Please design the stick of a hand-held parasol. Heights are from its lower end, x from its axis.

- Glued on, all bored 18: handle up to 44, top hub 650 to 689, cap to 693.5, finial with a socket ending at 713.5.
- Pegs of 3.9 mm cross the axis along y at 21.5, 541.7 and 659.3.
- A runner bored 18.8 slides between handle and hub.
- A catch of 2 mm spring wire lies in the xz plane. Its leg crosses at 397.7 from x = -7 to 7; its arm rises at x = 7 to a nose at 487.7. Pressed, it turns 4.9 degrees inward about the arm's foot. It must then be flush, and its 10 mm tail reaches x = -5.3.
- A 2 x 12 pin crosses along y at x = 5, height 480.7.

Loads: 20 N sideways at 674, and 50 N down on the catch's leg. Outdoor use, light rain. 5,000 a year.

The stick has to be light, stiff and deep enough to swallow the pressed catch. I take a bamboo rod of 17.9 mm, sawn to 712.5 mm. That leaves 0.1 mm for glue in the 18 mm bores, 0.9 mm for the runner to slide and 1 mm free in the finial.

The catch's slot is 2.5 mm wide and milled in three steps. Near the leg its floor is at x = 4, so the leg keeps 11 mm of wood. It drops to x = 0 for the moving arm, and to x = -6 only in a short pocket for the tail, where 3 mm of rod remains behind.

The leg's hole is 1.9 mm, so the 2 mm wire presses in. The pin gets 2.1 mm and the pegs 4 mm, for glue. At the handle's mouth the side load gives 20 × 630 / 563 = 22 MPa, and at most 36 at the peg hole, fine for bamboo.

CAD program (FreeCAD, mm):

```python
"""Shaft."""

from math import cos, hypot, radians, sin, sqrt
import FreeCAD as App
import Part
from FreeCAD import Vector

SLOPE = 13  # of a rib's chord, open
PIVOT_Z, PIVOT_R = 750, 25  # the ribs' pivot ring above the butt, and both rings' radius
RIB_L = 590
RIB_BOW = 10  # a rib is a straight strip, sprung to this bow by the paper in the last 14 mm of the stroke: about 20 N at the runner
PIVOT_SINK = 2
JOINT_X = 230
JOINT_SINK = 5.5
STRUT_L = 245
BORE, GLUE_PLAY = 18, 0.1  # the shaft is sanded to its seats; the glue is waterproof
TEETH_H = 5.5
HUB_NECK = 24
CROWN_H = 15
RUNNER_L = 50
OVERTRAVEL = 2  # from the catch to the stop peg
CAP_H = 19
CAP_DISH = 2.5
CAP_RECESS = 12
FINIAL_SOCKET, END_GAP = 20, 1
HANDLE_L = 120
HANDLE_SOCKET = 45
PEG_HOLE = 4
WIRE_D = 2
CATCH_L = 90
TAIL_X = 3
LEG_HOLE = 1.9
CATCH_SLOT_W, CHANNEL_X, STEP_X, STEP_L, POCKET_X, POCKET_L = 2.5, 4, 0, 72, -6, 16
PIN_D = 2
PIN_DROP = 7
BOW_R = RIB_L**2 / (8 * RIB_BOW) + RIB_BOW / 2


def back(x, depth=0):
    """A point of a rib, so deep under its back."""
    return x, PIVOT_SINK + RIB_BOW - BOW_R + sqrt(BOW_R**2 - (x - RIB_L / 2) ** 2) - depth


def on_rib(x, z):
    """Radius and height in the open parasol of a point of a rib."""
    a = radians(SLOPE)
    return PIVOT_R + x * cos(a) + z * sin(a), PIVOT_Z - x * sin(a) + z * cos(a)


def runner_z(r):
    """Height of the runner's pivot ring when the struts' joints stand at a radius."""
    return PIVOT_Z - sum(sqrt(link**2 - (r - PIVOT_R) ** 2) for link in (hypot(*JOINT), STRUT_L))


JOINT = back(JOINT_X, JOINT_SINK)
JOINT_R = on_rib(*JOINT)[0]
RUNNER_Z = runner_z(JOINT_R)
RUNNER_FOOT = TEETH_H - RUNNER_L
CATCH_Z = RUNNER_Z + RUNNER_FOOT
PEG_D = PEG_HOLE - GLUE_PLAY
CAP_Z = PIVOT_Z + CROWN_H - CAP_RECESS
FINIAL_Z = CAP_Z + CAP_H - CAP_DISH
HUB_PEG, HANDLE_PEG = -(HUB_NECK + TEETH_H) / 2, HANDLE_L - HANDLE_SOCKET / 2
PEGS = PIVOT_Z + HUB_PEG, HANDLE_PEG, RUNNER_Z + TEETH_H + OVERTRAVEL + PEG_D / 2  # the third stops the runner
PIN_X = TAIL_X + (WIRE_D + PIN_D) / 2
SHAFT_D, SHAFT_Z = BORE - GLUE_PLAY, HANDLE_L - HANDLE_SOCKET + END_GAP
SHAFT_L = FINIAL_Z + FINIAL_SOCKET - END_GAP - SHAFT_Z
SHAFT_CATCH = CATCH_Z - SHAFT_Z
SHAFT_HOLES = [*[(0, z - SHAFT_Z, PEG_HOLE) for z in PEGS], (PIN_X, SHAFT_CATCH - PIN_DROP, PIN_D + GLUE_PLAY)]
CATCH_SLOTS = [(CHANNEL_X, -CATCH_L, 0), (STEP_X, -STEP_L, 0), (POCKET_X, -POCKET_L, WIRE_D)]  # floor, lower and upper end

shaft = Part.makeCylinder(SHAFT_D / 2, SHAFT_L)
for floor, low, high in CATCH_SLOTS:
    r = CATCH_SLOT_W / 2
    bottom, top = SHAFT_CATCH + low, SHAFT_CATCH + high
    a, b = Vector(floor, -r, bottom), Vector(floor, r, bottom)
    c, d = Vector(floor, r, top), Vector(floor, -r, top)
    outline = [
        Part.Arc(a, Vector(floor, 0, bottom - r), b),
        Part.LineSegment(b, c),
        Part.Arc(c, Vector(floor, 0, top + r), d),
        Part.LineSegment(d, a),
    ]
    slot = Part.Face(Part.Wire([curve.toShape() for curve in outline]))
    shaft = shaft.cut(slot.extrude(Vector(SHAFT_D, 0, 0)))
shaft = shaft.cut(  # for the catch's leg
    Part.makeCylinder(LEG_HOLE / 2, 2 * SHAFT_D, Vector(-SHAFT_D, 0, SHAFT_CATCH - CATCH_L), Vector(1, 0, 0))
)
for x, z, d in SHAFT_HOLES:  # for the pegs and the catch pin
    shaft = shaft.cut(Part.makeCylinder(d / 2, 2 * SHAFT_D, Vector(x, -SHAFT_D, z), Vector(0, 1, 0)))

result = shaft.removeSplitter()
Part.show(result)
```
